A mixer head circles 1.5 mm off its motor shaft at up to 3,200 rpm. This part turns with the shaft and has to supply about 110 g mm of balance on the side away from the head. It also keeps the head's upper bearing from lifting out of its pocket.

Origin: shaft axis, on the top face of the aluminium hub that carries it; the balance is wanted towards +x. The bearing, 19 mm outside, is centred at x -1.5 and lies 0.2 mm below the face. A post with a 15 mm collar rises from its middle and turns relative to this part. The hub has M3 threads at (9, ±8.5). A fan of 22.5 mm radius lies flush with the face and must be held down.

There is room to 26 mm radius, and to 6 mm height outside the post. Yearly need: 10,000.

Balance, bearing retainer and fan clamp all lie on one face, so one flat plate can do all three jobs. Steel is heavy enough for the room there is, and a 3 mm DC01 blank is quickly stamped and zinc-plated.

The weight is a sector of 22 mm radius over 130°. With the ring and holes counted, its area has a moment of about 4,800 mm³ about the shaft; times 3 mm and 0.00785 g/mm³ that is 113 g mm. At full speed it pulls with about 13 N, which the two M3 screws hold easily. The sector also lies over the fan's disc and keeps it down.

Round the post the plate becomes a ring, centred on the bearing at x -1.5. Its 16.5 mm hole clears the turning collar by 0.75 mm and still covers the bearing's outer ring by 1.25 mm all round. The corners are rounded to 2 mm for the die.

The part in CadQuery (millimetres):

```python
"""Counterweight. Stands opposite the throw; its ring holds the bearings in the eccentric."""

import math

import cadquery as cq

THROW = 1.5
WEIGHT_T, WEIGHT_R, WEIGHT_SPAN, WEIGHT_HOLE, WEIGHT_SCREWS = 3, 22, 130, 16.5, [(9, -8.5), (9, 8.5)]

half_span = math.radians(WEIGHT_SPAN / 2)
x, y = WEIGHT_R * math.cos(half_span), WEIGHT_R * math.sin(half_span)

ring = (
    cq.Workplane("XY")
    .center(-THROW, 0)
    .circle(WEIGHT_HOLE / 2 + 1.6 * WEIGHT_T)
    .extrude(WEIGHT_T)
)

weight = (
    cq.Workplane("XY")
    .lineTo(x, -y)
    .threePointArc((WEIGHT_R, 0), (x, y))
    .close()
    .extrude(WEIGHT_T)
    .union(ring)
    .edges("|Z")
    .fillet(2)
)

weight = (
    weight.faces(">Z")
    .workplane(origin=(0, 0, 0))
    .pushPoints([(-THROW, 0)])
    .hole(WEIGHT_HOLE)
    .faces(">Z")
    .workplane(origin=(0, 0, 0))
    .pushPoints(WEIGHT_SCREWS)
    .hole(2 * 1.7)
)

result = weight
```
